A brake coil of 840 turns of 0.212 mm wire needs a carrier that insulates it and brings its two ends to a plug. It goes into an iron cup, round a 32 mm tube. From the cup's floor, the cup is 42.4 mm in the bore and a friction ring closes it at 15.55 mm. A notch 6.4 mm wide, open upward from 18.7 mm above the axis, runs through the cup's wall and its 4.2 mm floor. The plug comes down from above to 22.1 mm over the axis, and takes two 1 mm pins, knurled at the foot, 2.5 mm apart and 0.65 mm ahead of the cup's floor. It has a keyway 1.4 mm wide in its front side, since the coil's polarity matters. The coil reaches 125 °C. Quantity: 12,000 a year.

Thin insulating walls with a terminal block on them call for moulding. PBT-GF30 stands the coil's heat and holds pressed-in pins.

The bore is 32.2 mm at the cup's floor and widens to 32.7 mm at the other end, so that the mould's core draws out. The rims are 42.2 mm. Both rims and the bore's narrow end are 0.1 mm clear of the iron all round. At 15.2 mm long it stays 0.35 mm short of the friction ring, so it can't push that out of line. Barrel and end walls are 0.77 to 1 mm, which leaves a winding room of 13.4 x 4 mm. The wire's 29.6 mm² of copper fills 55% of it.

The terminal block is 6 mm wide and slides down the notch. It reaches 2.2 mm ahead of the bobbin, where the pins stand in 0.99 mm holes and are gripped. A rib of 1.2 x 0.8 mm on its top lets the plug on one way round only. A shallow groove in the front wall leads the coil's start out, clear of the layers above.

The part in CadQuery (millimetres):

```python
"""Bobbin. Its terminal block slides down the notch of the iron cup (OUTER_POLE in the names), and a rib on it keys the plug."""

import cadquery as cq

TAIL_D = 0.3
PIN_HOLE = 0.99
PIN_LENGTH = 6
PIN_SINK = 2
BRAKE_AT = 80
POLE_FLANGE_T = 4
INNER_POLE_D = 32
OUTER_POLE_BORE = 42.4
OUTER_POLE_FLOOR = 4.2
POLE_NOTCH_W, POLE_NOTCH_Y = 6.4, 18.7  # the way for the bobbin's terminals
SPACER_T = 2.05
OUTER_POLE_AT = BRAKE_AT + POLE_FLANGE_T + SPACER_T
BOBBIN_AT = OUTER_POLE_AT + OUTER_POLE_FLOOR
BOBBIN_LENGTH, BOBBIN_WALL, BOBBIN_PLAY = 15.2, 0.9, 0.2
BOBBIN_ROOT_R = 0.3
BLOCK_LENGTH, BLOCK_TOP, BRAKE_PIN_X = 2.2, 21.6, 1.25
KEY_RIB_W, KEY_RIB_T, KEY_RIB_H = 1.2, 0.8, 3
BRAKE_HOOD_AT, BRAKE_HOOD_WINDOW_Y = 79.5, 10.1
COIL_LEAD_AT = BRAKE_HOOD_AT + BRAKE_HOOD_WINDOW_Y

BOBBIN_BORE_R, BOBBIN_RIM_R = (INNER_POLE_D + BOBBIN_PLAY) / 2, (OUTER_POLE_BORE - BOBBIN_PLAY) / 2
BOBBIN_BARREL_R = BOBBIN_BORE_R + BOBBIN_WALL + 0.1
BLOCK_W, BRAKE_PIN_Y, BRAKE_PIN_Z = POLE_NOTCH_W - 2 * BOBBIN_PLAY, BLOCK_TOP - PIN_SINK, COIL_LEAD_AT - BOBBIN_AT
STANDING = (True, False, False)

bore, rim, barrel, end, wall = BOBBIN_BORE_R, BOBBIN_RIM_R, BOBBIN_BARREL_R, BOBBIN_LENGTH, BOBBIN_WALL
foot = POLE_NOTCH_Y + BOBBIN_PLAY / 2

bobbin = (
    cq.Workplane("XZ")
    .polyline([(bore, 0), (rim, 0), (rim, wall - 0.1), (barrel, wall), (barrel, end - wall),
               (rim, end - wall + 0.1), (rim, end), (bore + 0.25, end)])
    .close()
    .revolve(360, (0, 0, 0), (0, 1, 0))
    .edges("%CIRCLE")
    .edges(cq.selectors.RadiusNthSelector(2))  # both ends of the barrel
    .fillet(BOBBIN_ROOT_R)
)

block = cq.Workplane("XY", origin=(0, foot, -BLOCK_LENGTH)).box(
    BLOCK_W, BLOCK_TOP - foot, BLOCK_LENGTH + wall - 0.1, centered=STANDING)
key_rib = cq.Workplane("XY", origin=(0, BLOCK_TOP, -BLOCK_LENGTH)).box(
    KEY_RIB_W, KEY_RIB_H, KEY_RIB_T, centered=STANDING)

# the coil's start lies in this groove, clear of the layers
groove = cq.Workplane("XY", origin=(BRAKE_PIN_X, barrel + BOBBIN_ROOT_R, wall - TAIL_D)).box(
    2 * TAIL_D, BLOCK_TOP, wall, centered=STANDING)
pin_holes = (
    cq.Workplane("XZ", origin=(0, BRAKE_PIN_Y, BRAKE_PIN_Z))
    .pushPoints([(-BRAKE_PIN_X, 0), (BRAKE_PIN_X, 0)])
    .circle(PIN_HOLE / 2)
    .extrude(-PIN_LENGTH)
)

result = bobbin.union(block).union(key_rib).cut(groove).cut(pin_holes)
```
